This part ties a carriage to its toothed belt. The belt is 30 mm wide and cut to length, and both ends must be held here. Datum: the belt's centre line, with z = 0 at the underside of its smooth back and x along the belt.

- Each belt end is held by a bought toothed plate, 120 x 54 mm, with four M5 screws at 104 x 41 mm. The two plates meet end to end at x = 0.
- The carriage's vertical face is at y = -35.
- A fixed steel tube has its top at z = -44.8.
- An inductive sensor, 15 mm nominal range on steel, looks toward -y from y = +40, between z = -45 and -15. It must see this part as it passes.

The drive can pull with 3.8 kN at its peak. Dusty, indoors. 120 a year.

One solid block can be belt seat, bracket and sensor target at once. I mill it from 6061 aluminium and anodise it.

Two clamping plates end to end give the length, 240 mm. The width runs from the carriage face at -35 to +37, so the back passes the sensor at 3 mm. Aluminium cuts such a sensor's range to roughly 6 mm, which still leaves a margin. The block is 40 mm high. That overlaps the sensor by 25 mm and stays 4.8 mm above the tube.

Eight blind M5 holes in the top take the clamps. Four blind M8 holes in the front face, 10 mm below the top, take the carriage screws. They sit at x ±30 and ±90, between the M5 holes at ±8 and ±112, so the drillings do not meet.

At about 17 kN of preload each and a friction of 0.15, the four M8 hold 10 kN against the belt's 3.8. Their threads are 16 mm deep, twice the diameter, because the metal is soft.

The model, in build123d:

```python
"""Belt block. Each end of the belt is clamped on its top, z = 0; its -y face is screwed to the carriage, and its +y face passes the reference sensor."""

from collections import namedtuple
from build123d import *

X, Y, Z = Vector(1, 0, 0), Vector(0, 1, 0), Vector(0, 0, 1)
SIDES = (-1, 1)
Tube = namedtuple("Tube", "w h wall r")
PITCH = {3: 0.5, 4: 0.7, 5: 0.8, 6: 1, 8: 1.25, 10: 1.5, 12: 1.75, 14: 2, 16: 2, 20: 2.5}
Rail = namedtuple("Rail", "w h waist pitch screw hole head sink top gap block_w block_l steel_l holes deep")
RAIL_30 = Rail(28, 26, 20.5, 80, 8, 9, 14, 12, 45, 6, 60, 97.4, 70, (40, 40), 10)
Pad = namedtuple("Pad", "w seat bar ledge")  # a rail's pad: width, height of the milled seat, height of the bar, width of the datum ledge
BELT_PITCH = 8
CLAMP_HOLES = 41
CLAMP_END = 8
TRAVERSE_CLAMP_L = 15 * BELT_PITCH
LIFT_PAD = Pad(70, 13, 16, 21)
BEAM = Tube(80, 80, 4, 8)
SADDLE_T = 20
SADDLE_SEAT = 4
SADDLE_Y = SADDLE_SEAT - LIFT_PAD.seat - RAIL_30.top
BEAM_BACK = SADDLE_Y - SADDLE_T
BEAM_Y, BEAM_FRONT = BEAM_BACK - BEAM.h / 2, BEAM_BACK - BEAM.h
TRAVERSE_PAD = Pad(35, 13, 16, 7)
DATUM = (40, 24, 30)
DATUM_Y = -10
TRAVERSE_BELT_Y = -176
CARRIAGE_SEAT = 1
CARRIAGE_BACK = BEAM_FRONT - TRAVERSE_PAD.seat - RAIL_30.top + CARRIAGE_SEAT
BELT_BLOCK_H, BELT_BLOCK_BOLTS, BELT_BLOCK_BOLT_DROP = 40, (-90, -30, 30, 90), 10
DATUM_GAP = 3  # between the reference sensor and its target, the belt block's back


def at(x, y, z, up=Z, along=None):
    """A place: the piece's z points along up, its x along along."""
    return Location(Plane((x, y, z), x_dir=(Y if abs(up.X) > 0.9 else X) if along is None else along, z_dir=up))


def grid(a, b, x=0, y=0):
    return [(x + i * a / 2, y + j * b / 2) for i in SIDES for j in SIDES]


def row(pitch, count):
    return [(k - (count - 1) / 2) * pitch for k in range(count)]


def turned(profile):
    """A solid of revolution about z from its (radius, z) outline."""
    with BuildPart() as part:
        with BuildSketch(Plane.XZ):
            Polygon(*profile, align=None)
        revolve(axis=Axis.Z)
    return part.part


def blind_thread(d, depth):
    """The room of a blind tapped hole below z = 0: thread, three more pitches of core hole, and the drill's point."""
    core, floor = round(d - PITCH[d], 1) / 2, depth + 3 * PITCH[d]
    return turned([(0, 0), (d / 2, 0), (d / 2, -depth), (core, -depth), (core, -floor), (0, -floor - 0.6 * core)])


BELT_BLOCK_FRONT = CARRIAGE_BACK - TRAVERSE_BELT_Y
BELT_BLOCK_W = BEAM_Y + DATUM_Y - DATUM[1] / 2 - DATUM_GAP - CARRIAGE_BACK


def clamp_holes(length):
    return grid(length - 2 * CLAMP_END, CLAMP_HOLES)


with BuildPart() as block:
    with Locations((0, BELT_BLOCK_FRONT)):
        Box(2 * TRAVERSE_CLAMP_L, BELT_BLOCK_W, BELT_BLOCK_H, align=(Align.CENTER, Align.MIN, Align.MAX))
    with Locations(*[(middle + x, y) for middle in row(TRAVERSE_CLAMP_L, 2) for x, y in clamp_holes(TRAVERSE_CLAMP_L)]):
        add(blind_thread(5, 13), mode=Mode.SUBTRACT)
    with Locations(*[at(x, BELT_BLOCK_FRONT, -BELT_BLOCK_BOLT_DROP, -Y) for x in BELT_BLOCK_BOLTS]):
        add(blind_thread(8, 16), mode=Mode.SUBTRACT)

result = block.part
```
